This is the right half of the hollow beam between a folding bicycle's frame hinge and its head tube. The left half meets it on the middle plane. Distances are forward and up from the centre of the hinge's joint face.

- Hinge leaf: 17 mm thick, 55 mm wide, 82 mm high, centred on the datum.
- Head tube: 50 mm across, its axis running from (393, 12) to (356, 120).
- Inside, a controller 150 mm long and 38 mm high hangs on the left wall and reaches 9 mm to the right of the middle plane. A 5 mm brake cable must pass beside it.
- A cable guide is held under the beam by a 3.5 mm tapping screw at (322, 11), 4 mm to the right of the middle plane.
- Bending at the hinge: 650 N m over bumps, shared with the left half.
- 20,000 a year, for all weathers.

Bending is greatest at the hinge, but the head tube gives a longer seam to weld to, so the beam deepens from 63 mm at the leaf to nearly 80 at the head. A pressed half-shell gives that taper, and leaves the inside open until the halves are joined.

The sheet is 2 mm 6061, formed as T4 and heat treated to T6 in the welded frame. Each half is 22 mm deep with 14 mm edge radii. At the leaf the pair resists with 5,840 mm³: 650 N m gives 111 MPa against about 240.

The side has a recessed panel, 3 mm deep, with sloping walls that leave the press tool freely. Behind it the inner face is still 17 mm from the middle plane, so 8 mm remains beside the controller for the 5 mm cable. The front end is cut to the head tube's curve. A 2.8 mm hole in the underside takes the guide's screw.

The model, in FreeCAD:

```python
"""Front beam right. Half of the front beam.

The outlines are drawn forward and up from the ground under the rear axle, where the brief's datum is HINGE_AT.
The finished half has z up the steering axis, from the axis's nearest point to the front axle, 320 mm below the head tube's foot.
"""

import FreeCAD as App
import Part
from FreeCAD import Vector
from math import atan2, degrees, sin, tan

WHEELBASE = 1080
FRONT_AXLE_Z = 251.17
HEAD_TILT = 19
RAKE = 45
HINGE_AT = (540, 0, 527)
HEAD_TUBE_D = 50
BEAM_HALF, BEAM_WALL, BEAM_EDGE, SCALLOP = 22, 2, 14, 3
FRONT_OUTLINE = [(540, 559), (540, 497), (930, 547), (905, 623)]
SCALLOP_OUTLINE = [(575, 490), (875, 525), (853, 570), (598, 531)]
SCALLOP_R = 12  # in the two upper corners
GUIDE_ALONG = 325  # the cable guide under the front beam
GUIDE_HOLE_D = 2.8
LEAF_T = 17
SIDE = App.Placement(Vector(0, 0, 0), App.Rotation(Vector(1, 0, 0), 90))  # a side view, with z toward the drive side
HEAD = (
    App.Placement(Vector(WHEELBASE, 0, FRONT_AXLE_Z), App.Rotation(Vector(0, 1, 0), -HEAD_TILT))
    * App.Placement(Vector(-RAKE, 0, 0), App.Rotation())
)


def corner_arc(before, corner, after, radius):
    """The arc that rounds a corner between two straight lines."""
    u = (before - corner).normalize()
    v = (after - corner).normalize()
    half_angle = u.getAngle(v) / 2
    reach = radius / tan(half_angle)
    middle = (u + v).normalize() * (radius / sin(half_angle) - radius)
    return Part.Arc(corner + u * reach, corner + middle, corner + v * reach)


def scallop_wire(z, grow):
    """The outline of the scallop at height z, offset by grow."""
    a, b, c, d = [Vector(x, y, z) for x, y in SCALLOP_OUTLINE]
    front = corner_arc(b, c, d, SCALLOP_R)
    rear = corner_arc(c, d, a, SCALLOP_R)
    curves = [
        Part.LineSegment(a, b),
        Part.LineSegment(b, front.StartPoint),
        front,
        Part.LineSegment(front.EndPoint, rear.StartPoint),
        rear,
        Part.LineSegment(rear.EndPoint, a),
    ]
    wire = Part.Wire([curve.toShape() for curve in curves])
    return wire.makeOffset2D(grow, join=2).Wires[0]


def front_form(inset):
    """The right half of a beam in side view, as the press forms it: the outer face, or with an inset the inner one."""
    profile = Part.makePolygon([Vector(x, y, 0) for x, y in FRONT_OUTLINE + FRONT_OUTLINE[:1]])
    if inset:
        profile = profile.makeOffset2D(-inset, join=2).Wires[0]
    form = Part.Face(profile).extrude(Vector(0, 0, BEAM_HALF - inset))
    # the long edges, not the ends
    edges = [e for e in form.Edges if e.Length > 100 and e.CenterOfMass.z > 1]
    form = form.makeFillet(BEAM_EDGE - inset, edges)
    floor = scallop_wire(BEAM_HALF - SCALLOP - inset, inset * 0.25 - 3)
    rim = scallop_wire(BEAM_HALF + 1 - inset, inset * 0.25 + 4)
    return form.cut(Part.makeLoft([floor, rim], True, True))


UNDERSIDE = Vector(*FRONT_OUTLINE[2]) - Vector(*FRONT_OUTLINE[1])
GUIDE = (
    App.Placement(
        Vector(FRONT_OUTLINE[1][0], -4, FRONT_OUTLINE[1][1]),
        App.Rotation(Vector(0, 1, 0), -degrees(atan2(UNDERSIDE.y, UNDERSIDE.x))),
    )
    * App.Placement(Vector(GUIDE_ALONG, 0, 0), App.Rotation())
)

# the pressed half, cut back to make room for the hinge leaf
hinge_room = Part.makeBox(2 * LEAF_T, 200, 100, Vector(HINGE_AT[0] - LEAF_T, HINGE_AT[2] - 100, -50))
beam = front_form(0).cut(front_form(BEAM_WALL)).cut(hinge_room)

# in the coordinates of the head tube that it is welded to
beam.Placement = HEAD.inverse() * SIDE
head_tube = Part.makeCylinder(HEAD_TUBE_D / 2, 1000, Vector(0, 0, -500))
guide_hole = Part.makeCylinder(GUIDE_HOLE_D / 2, 4)
guide_hole.Placement = HEAD.inverse() * GUIDE

result = beam.cut(head_tube).cut(guide_hole)
Part.show(result)
```
